A foam concentrate tank is a folded channel, open above, closed by two end walls and a lid. This is the end wall with the outlet.

Datum: middle of the channel's underside.
- Channel: 3 mm stainless sheet, 844 mm wide inside, inner bend radius 4 mm. The wall's outer face stands 6.5 mm inside the channel's end, and it is welded all round.
- Lid: its underside is 777 mm above the datum.
- Outlet: a nipple of 19 mm bore and 28 mm outside is welded on outside, 200 mm to one side and 50 mm up.
- Filled with concentrate of 1.035 kg/L, mildly corrosive, and sloshing as the vehicle moves. The filler hose rises from the lid to the roof, so in an overfilled tank the concentrate stands up to 594 mm above the lid's underside.

Quantity: 12 a year.

Concentrate attacks bare steel, so the wall is 304 like its channel, and 3 mm thick so that both edges melt evenly in the weld. Its sheet is a flat laser-cut blank, 844 × 774 mm, its lower corners rounded to 4 mm to lie in the channel's bends.

Set back 6.5 mm, it leaves a lip for a fillet weld from outside.

With the filler hose full, the liquid presses at the bottom with 1,035 × 9.81 × (0.774 + 0.594) = 13.9 kPa, and with 10.0 kPa on average. Taken as a flat plate under the mean pressure, the bare sheet would see about 230 MPa, where 304 may yield from 210 MPa, and it would bulge by more than its own thickness. So the wall has a rib: a 50 × 3 mm flat of 304, 840 mm long, welded on edge across its outside at half height. The sheet then sees about 100 MPa, and the rib about 145 MPa. The rib stops 2 mm short of the channel at each end, and the weld round the wall ties it to the lip there.

The outlet hole is 18 mm, just inside the nipple's bore. Its lower edge lies 38 mm above the tank's floor, so a little concentrate always stays behind.

CAD program (build123d, mm):

```python
"""Foam port end."""

from build123d import *

TANK_WALL = 3
FOAM_TANK = (300, 850, 780)
NIPPLE_Z = 50
FOAM_RIB = (840, 3, 50)  # a flat on edge: length, thickness, depth
CUT = Mode.SUBTRACT


def punch(diameter, points):
    """Round holes in the open sketch."""
    with Locations(*points):
        Circle(diameter / 2, mode=CUT)


def outline(points, *rounds):
    """A polygon; rounds are (radius, numbers of corners)."""
    with BuildSketch() as sketch:
        Polygon(*points, align=None)
        for radius, corners in rounds:
            fillet([sketch.vertices().sort_by_distance(Vector(points[k]))[0] for k in corners], radius)
    return sketch.sketch


def small_end(size, *ports):
    """ports: (diameter, points)."""
    half = size[1] / 2 - TANK_WALL
    with BuildPart() as part:
        with BuildSketch():
            add(outline([(-half, TANK_WALL), (half, TANK_WALL), (half, size[2] - TANK_WALL), (-half, size[2] - TANK_WALL)], (4, (0, 1))))
            for bore, points in ports:
                punch(bore, points)
        extrude(amount=TANK_WALL / 2, both=True)
    return part.part


FOAM_PORTS = [(-200, NIPPLE_Z)]

def make_foam_port_end():
    """The tank's outside is at -z; a rib across it, at half height, carries the sheet when the filler hose is full."""
    with BuildPart() as part:
        add(small_end(FOAM_TANK, (18, FOAM_PORTS)))
        with Locations((0, FOAM_TANK[2] / 2, -TANK_WALL / 2)):
            Box(*FOAM_RIB, align=(Align.CENTER, Align.CENTER, Align.MAX))
    return part.part


result = make_foam_port_end()
```
